The lamp tower of a robot has an aluminium tube as its core, 100 mm across with a 3 mm wall. Each end of the tube needs a flange. All positions are from the tube's axis.

- Lamp plate, 6 mm, lies flat on the flange: six 9 mm holes on a 138 mm circle, the first dead ahead, and two 6 mm dowels on the same circle, at 90 degrees left and right. The dowels stay in the flange.
- Mirror: 1 mm sheet round the flange, eight flats, 210 mm across inside, one flat dead ahead. It is screwed on with an M3 in the middle of each flat, 4 mm from the lamp plate.
- An M5 screw tip stands 3 mm out of the lower lamp plate, 52 mm right and 78 mm behind.
- Load: 86 N m at the lower end, when someone pushes the tower.
- Top and bottom should take the same part. 800 a year.

The flange has to weld to an aluminium tube, so it is 6061-T6 as well, laser-cut from 8 mm plate. That thickness comes from the edge: an M3 thread in the middle of each flat has 2.5 mm of metal on either side.

The outline is an octagon, 210 mm across flats, so the mirror lies on it directly. While the tube is welded, both flanges can lie on a flat, which lines up top and bottom.

A socket 101 mm wide and 4 mm deep, milled in one face, centres the tube, which bottoms on a ledge. Six M8 threads take the lamp plate's screws. The worst push pulls the most loaded one with 86 / (6 x 0.069 / 2) = 415 N, which is little. The dowel holes are 5.97 mm, so the pins stay in. A 9 mm hole clears the tip of the M5 screw, and is simply spare in the upper flange.

The model, in CadQuery:

```python
"""Mast flange. The tube bottoms in its socket; both flanges lie on a flat of the octagon while they are welded"""

import math
import cadquery as cq

CLEAR = {3: 3.4, 4: 4.5, 5: 5.5, 6: 6.6, 8: 9}  # ISO 273, medium
PITCH = {3: 0.5, 4: 0.7, 5: 0.8, 6: 1, 8: 1.25, 16: 1, 22: 1}
LAMPS = 8
MIRROR_FLATS = 212
MIRROR_T = 1
MAST_D = 100
MAST_WALL = 3
MAST_SOCKET = 101
FLANGE_T = 8
FLANGE_PCD = 138


def cos(degrees):
    return math.cos(math.radians(degrees))


def sin(degrees):
    return math.sin(math.radians(degrees))


def ring(radius, angles):
    """Points at angles from dead ahead toward the left."""
    return [(radius * sin(a), -radius * cos(a)) for a in angles]


APOTHEM = MIRROR_FLATS / 2 - MIRROR_T
FACETS = [
    cq.Plane(
        origin=(APOTHEM * sin(a), -APOTHEM * cos(a), FLANGE_T / 2),
        xDir=(cos(a), sin(a), 0),
        normal=(sin(a), -cos(a), 0),
    )
    for a in [k * 360 / LAMPS for k in range(LAMPS)]
]
TOWER_EARTH = (-52, 78)
MAST_SCREWS = ring(FLANGE_PCD / 2, range(0, 360, 60))
MAST_DOWELS = ring(FLANGE_PCD / 2, (90, 270))
DOWEL_TIGHT = 5.97


def blind_thread(mouth, size, depth):
    """A tapped hole, with the drill's three pitches under it."""
    drill = round(size - PITCH[size], 1)
    thread = cq.Workplane(mouth).circle(size / 2).extrude(-depth)
    return thread.union(cq.Workplane(mouth).circle(drill / 2).extrude(-(depth + 3 * PITCH[size])))


def octagon(apothem, radius):
    return (
        cq.Sketch()
        .regularPolygon(apothem / cos(180 / LAMPS), LAMPS, 180 / LAMPS)
        .vertices()
        .fillet(radius)
    )


flange = (
    cq.Workplane("XY")
    .placeSketch(octagon(APOTHEM, 10))
    .extrude(FLANGE_T)
    .pushPoints([(0, 0)])
    .circle((MAST_D - 2 * MAST_WALL - 2) / 2)
    .cutBlind(FLANGE_T)
    .pushPoints(MAST_SCREWS)
    .circle(8 / 2)
    .cutBlind(FLANGE_T)
    .pushPoints(MAST_DOWELS)
    .circle(DOWEL_TIGHT / 2)
    .cutBlind(FLANGE_T)
    .pushPoints([TOWER_EARTH])
    .circle(CLEAR[8] / 2)
    .cutBlind(FLANGE_T)
)
socket = cq.Workplane("XY", origin=(0, 0, FLANGE_T / 2)).circle(MAST_SOCKET / 2).extrude(FLANGE_T)
flange = flange.cut(socket)
for facet in FACETS:
    flange = flange.cut(blind_thread(facet, 3, FLANGE_T))

result = flange
```
